A vacuum manifold, an aluminium block 144 mm wide, has two pockets open at the top. This part closes both and carries an ion gauge.

Lengths are from the block's rear end, widths from its centreline.

- Pockets, 80 mm wide: 15 to 288 mm and 298 to 348 mm. They hold different pressures, and the wall between them ends level with the block's top.
- One 3 mm sealing ring lies in a groove in the block round both pockets, 346 × 94 mm on its middle line, centred at 181.5 mm.
- M5 threads at 24, 129, 234 and 339 mm, 62 mm either side.
- Another gauge's head starts at 366 mm.
- The ion gauge weighs 450 g. It goes over the long pocket at 201.5 mm and has an M16 × 1.5 thread 10 mm long, with a 16 × 2 ring under its head.

Outside is air at 1 bar, inside high vacuum. The block runs slightly warm. 500 a year.

Air presses on the ringed area with 0.1 N/mm² × 346 × 94 mm = 3.3 kN. That keeps the lid shut, so the eight screws need only squeeze the ring until the pump has started.

The lid is a plain plate of 6061, 363 × 144 × 10 mm, the same metal as the block, so both expand alike. It is milled flat on both faces, since its underside seals the ring and also closes the top of the wall between the pockets. The groove is in the block, so that face needs no further work.

The gauge's thread sets the 10 mm: its end comes level with the underside. Strength would allow less. Across the 80 mm pocket the bending stress is 6 × (0.1 × 80² / 8) / 10² = 4.8 MPa. Even three times that at the gauge's hole is little for this alloy.

Round the gauge's thread a seat 21 mm across and 1.6 mm deep squeezes the 2 mm ring by 20%. The plate ends 3 mm before the other gauge.

CAD program (CadQuery, mm):

```python
"""Manifold lid.

The origin is the middle of the underside, 181.5 mm from the block's rear end.
+X points away from that end, +Z out of the block.
"""

import cadquery as cq

MAN_W = 144
SEAT_W = 5
SEAT_D = 1.6
LID_L = 363
LID_T = 10
PORT = 16
ION_GAUGE = (20, 0)

result = (
    cq.Workplane("XY")
    .box(LID_L, MAN_W, LID_T, centered=(True, True, False))
    .copyWorkplane(cq.Workplane("XY", origin=(0, 0, LID_T)))
    .rarray(105, 124, 4, 2)
    .hole(5.5)
    # Threaded port with a seat for an O-ring under the fitting's head.
    .copyWorkplane(cq.Workplane("XY", origin=(0, 0, LID_T)))
    .pushPoints([ION_GAUGE])
    .cboreHole(PORT, PORT + SEAT_W, SEAT_D)
)
```
